Four posts join the lower block and the upper plate of a pipetting head, and hold them in line. Heights count from the block's top face.

- The upper plate's underside is at 97 mm. Both pieces have round seats, 10 mm wide and 3 mm deep, on whose floors the posts stand. Sideways play should be a few hundredths at most.
- An M5 screw enters each end by up to 11.5 mm.
- A moving plate runs between the posts, its edges 6 mm from each post's axis. Its top face starts at 22 mm and must be stopped after 35 mm of rise. The drive can push with 1,080 N, in the worst case against one post.
- A second plate, with 11 mm holes round the posts, moves between 67 and 95 mm.
- The clamp presses block and upper plate together with 970 N, shared by all four.
- Indoors, near damp samples; 800 a year.

Length is the exact size here: 97 mm between the faces plus two seats of 3 mm gives 103 mm. The ends bottom in their seats, so the posts set the spacing and the screws only hold.

The shank is 9.98 mm, which leaves 0.02 mm in the 10 mm seats and 1 mm to the moving plate. Small chamfers lead it in.

The same piece ends the stroke. A collar starts at 22 + 35 = 57 mm. At 16 mm diameter it reaches 2 mm over the plate's edges, and at 4 mm thick it ends at 61 mm, below the second plate. The plate lies under a little less than half of the collar, on its inner sides. If one collar takes all 1,080 N, it shears there over 0.48 × π × 9.98 × 4 = 60 mm², at about 18 MPa, which is little for stainless steel.

I turn it from 303 stainless bar, which cuts well and stands damp air. Each end is turned up to the collar and tapped M5, 13.5 mm deep.

CAD program (FreeCAD, mm):

```python
"""Head post."""

import FreeCAD as App
import Part
from FreeCAD import Vector

PILOT_PLAY = 0.02
BLOCK_Z = (221, 257)
TOP_Z = (354, 381)
PISTON_Z = (271, 279)
DOSE = 35
HEAD_POST_D = 10
HEAD_POST_IN = 3
HEAD_POST_THREAD = 13.5
THREAD_PITCH = {2.9: 1.3, 3: 0.5, 3.5: 1.3, 4: 0.7, 4.2: 1.4, 5: 0.8, 6: 1, 8: 1.25, 10: 1.5}


def turned(profile):
    """Revolves a half section (radius, z) about Z."""
    points = [Vector(x, 0, z) for x, z in profile]
    face = Part.Face(Part.makePolygon(points + points[:1]))
    return face.revolve(Vector(0, 0, 0), Vector(0, 0, 1), 360)


def tapped_section(d, depth):
    """A blind thread and the drilled hole under it."""
    pitch = THREAD_PITCH[d]
    return [(0, 0), (d / 2, 0), (d / 2, -depth), ((d - pitch) / 2, -depth), ((d - pitch) / 2, -depth - 2 * pitch), (0, -depth - 2 * pitch)]


def tapped_post(profile, d, depth):
    """A turned post with a tapped hole in each end; profile: its outside, from the foot up."""
    low, top = profile[0][1], profile[-1][1]
    post = turned([(0, low), *profile, (0, top)])
    foot_hole = turned(tapped_section(d, depth))
    foot_hole.Placement = App.Placement(Vector(0, 0, low), App.Rotation(Vector(1, 0, 0), 180))
    top_hole = turned(tapped_section(d, depth))
    top_hole.translate(Vector(0, 0, top))
    return post.cut(foot_hole).cut(top_hole)


def make_head_post():  # its ends stand in reamed seats and line up block and top plate; its collar ends the pistons' stroke
    r, rim, collar = (HEAD_POST_D - PILOT_PLAY) / 2, HEAD_POST_D / 2 + 3, PISTON_Z[1] + DOSE - BLOCK_Z[1]
    low, top = -HEAD_POST_IN, TOP_Z[0] - BLOCK_Z[1] + HEAD_POST_IN
    return tapped_post([(r - 0.3, low), (r, low + 0.3), (r, collar), (rim, collar), (rim, collar + 4), (r, collar + 4), (r, top - 0.3), (r - 0.3, top)], 5, HEAD_POST_THREAD)


result = make_head_post()
Part.show(result)
```
